Background: the left flank of a 1:12 toy buggy, from the front wheel back over the rear one, needs a skin that looks like a car's door and wings and survives rolling over.

Datum: floor midway between the axles; x forward, y left, z up (mm).

1. It is held on five round bosses, about 4.6 mm across, that face outward and take 2.2 mm pan-head screws. Their faces are at (−103, 50.6, 88.8), (−40, 59.6, 89), (−37.5, 58.6, 56.4), (74.5, 57.4, 87.8) and (55, 58.8, 57.4).
2. The cage's rods behind it reach out to y = 60.7.
3. The front wheel is 84 mm across, centred at x = 107.5, z = 42. It can rise by 9 mm and must not touch. The rear wheel, at x = −107.5, stays outside y = 60.
4. Knocks may mark it but not crack it.
5. Children handle its edges (EN 71-1).
6. 100,000 a year.

A skin that may be marked but not cracked suggests soft metal. I use 0.6 mm aluminium 3003-H14, blanked, pressed and painted. At 100,000 a year the dies pay for themselves.

All the relief is drawn along y, so one press direction forms it. A flat 0.6 mm sheet would drum and buckle, so the door is a sunk field, the wings carry raised blisters, and the upper edge is turned in by about 0.7 mm, which fades toward both ends. Finer 0.4 mm grooves draw the door's gaps and the sill.

Each screw has a flat, dimpled seat on its boss, with a 2.9 mm hole that allows for the spread of five fixings. Around the sunk field the middle of the panel stands at about y = 62.8, outside the cage's rods.

The front edge is cut back along a slant, so that in side view it stays outside the wheel even when that has risen. Corners are rounded to 1 mm. The edge is still bare sheet, so it must be deburred and pass the sharp-edge test.

CAD program (CadQuery, mm):

```python
"""Left panel."""

from math import atan2, cos, radians, sin, tan
import cadquery as cq

SHEET = 0.6
SHEET_CLEAR = 2.9
PANEL_SCREWS = ((-103, 51.2, 88.8), (-40, 60.2, 89), (-37.5, 59.2, 56.4), (74.5, 58, 87.8), (55, 59.4, 57.4))  # x, seat, z
PANEL_OUTLINE = ((-113, 94), (-63, 94.7), (-10, 95.5), (34.5, 77.5), (62, 91), (82, 90.5), (74, 78), (56, 49.5), (-47, 47.5), (-63, 54), (-94, 73))
PANEL_WIDTHS = ((-120, 49), (-63, 58.8), (-40, 61.8), (-15, 62.8), (35, 62.8), (60, 61.6), (90, 57.4))
PANEL_PROFILE = ((38, -7.4), (61, 0), (88, 0), (103, -2.2))  # z, and y from the widest line
DOOR_RECESS = ((-14, 61, 65), (22, 61.4, 64.5), (-8, 61.2, 84), (-26, 65.5, 57), (42, 65.5, 58), (44, 65.5, 72), (-18, 65.5, 95), (20, 65.5, 82))
REAR_BLISTER = ((-62, 61.2, 70), (-32, 63.6, 69), (-32, 63.6, 66), (-58, 61.4, 63), (-76, 54, 78), (-22, 60, 78), (-22, 60, 60), (-64, 54, 54))
FRONT_BLISTER = ((68, 62.4, 79), (44, 63.8, 75), (46, 63.6, 70), (80, 57, 86), (36, 61, 80), (42, 60, 62), (66, 58.5, 68))
SHUT_LINES = (((-15, 96), (-19.6, 88), (-22.5, 81), (-21.5, 66), (-18, 61), (-15, 46)), ((34.7, 79), (37.5, 66), (35, 61), (30, 46)))  # x and z of the door's edges
SILL_LINE, BELT_LINE = ((33, 59.4), (-15.5, 59.4)), ((-115, 95.8), (-85, 95.9), (-63, 95.3), (-40, 95.5), (-10, 96), (9, 88.3), (34.5, 78), (60, 90.5), (66, 94))
OUT = cq.Vector(0, 1, 0)


def polyhedron(polygons):
    """A solid bounded by flat polygons."""
    faces = [cq.Face.makeFromWires(cq.Wire.makePolygon(p, close=True)) for p in polygons]
    return cq.Solid.makeSolid(cq.Shell.makeShell(faces))


def faceted(*loops):
    """A ruled loft with flat faces through outlines whose edges are parallel."""
    sides = [(a[k - 1], a[k], b[k], b[k - 1]) for a, b in zip(loops, loops[1:]) for k in range(len(a))]
    return polyhedron([[cq.Vector(*p) for p in polygon] for polygon in (loops[0], loops[-1], *sides)])


def hull(points):
    """The convex solid around some points."""
    points = [cq.Vector(*p) for p in points]
    count = len(points)
    polygons = {}
    for i in range(count):
        for j in range(i + 1, count):
            for k in range(j + 1, count):
                normal = (points[j] - points[i]).cross(points[k] - points[i])
                if normal.Length < 1e-6:
                    continue
                normal = normal.normalized()
                heights = [(p - points[i]).dot(normal) for p in points]
                if max(heights) > 1e-6 and min(heights) < -1e-6:
                    continue  # points on both sides, so not a face
                rim = tuple(n for n, height in enumerate(heights) if abs(height) <= 1e-6)
                if rim in polygons:
                    continue
                corners = [points[n] for n in rim]
                centre = sum(corners, cq.Vector(0, 0, 0)) * (1 / len(corners))
                u = (corners[0] - centre).normalized()
                v = normal.cross(u)
                polygons[rim] = sorted(corners, key=lambda p: atan2((p - centre).dot(v), (p - centre).dot(u)))
    return polyhedron(polygons.values())


def interpolate(table, at):
    for (a, low), (b, high) in zip(table, table[1:]):
        if a <= at <= b:
            return low + (high - low) * (at - a) / (b - a)
    raise ValueError("outside the table")


def groove(path, depth, half):
    """V-shaped cutters along a path of x and z that is dropped onto the panel's skin."""
    cones = []
    for x, z in path:
        skin = interpolate(PANEL_WIDTHS, x) + interpolate(PANEL_PROFILE, z)
        rim = [
            (x + 3 * half * sin(radians(turn)), skin + 2 * depth, z + 3 * half * cos(radians(turn)))
            for turn in range(0, 360, 45)
        ]
        cones.append([(x, skin - depth, z), *rim])
    return [hull(a + b) for a, b in zip(cones, cones[1:])]


def dimple(x, seat, z, flare=62):
    """A screw's flat seat, sunk in a panel."""
    return cq.Solid.makeCone(2.6, 2.6 + 5 * tan(radians(flare)), 5, cq.Vector(x, seat, z), OUT)


def hole(x, seat, z):
    return cq.Solid.makeCylinder(SHEET_CLEAR / 2, 3, cq.Vector(x, seat - 2, z), OUT)


def tools(solids):
    return cq.Workplane().newObject(solids)


def side_panel_form():
    loops = [
        [(x, 30, PANEL_PROFILE[0][0]), *((x, width + y, z) for z, y in PANEL_PROFILE), (x, 30, PANEL_PROFILE[-1][0])]
        for x, width in PANEL_WIDTHS
    ]
    lines = [cutter for line in (*SHUT_LINES, SILL_LINE) for cutter in groove(line, 0.4, 1)]
    return (
        cq.Workplane(obj=faceted(*loops))
        .cut(tools(groove(BELT_LINE, 0.9, 1.9)))
        .cut(tools(lines))
        .cut(hull(DOOR_RECESS))
        .union(hull(REAR_BLISTER))
        .union(hull(FRONT_BLISTER))
        .cut(tools([dimple(*screw) for screw in PANEL_SCREWS]))
    )


def make_left_panel():
    form = side_panel_form()
    across = cq.Plane(origin=(0, 35, 0), xDir=(0, 0, 1), normal=(0, 1, 0))  # sketched in (z, x), extruded along y
    return (
        cq.Workplane(across)
        .polyline([(z, x) for x, z in PANEL_OUTLINE])
        .close()
        .extrude(35)
        .edges("|Y")
        .fillet(1)
        .intersect(form)
        .cut(form.translate((0, -SHEET, 0)))
        .cut(tools([hole(*screw) for screw in PANEL_SCREWS]))
    )


result = make_left_panel()
```
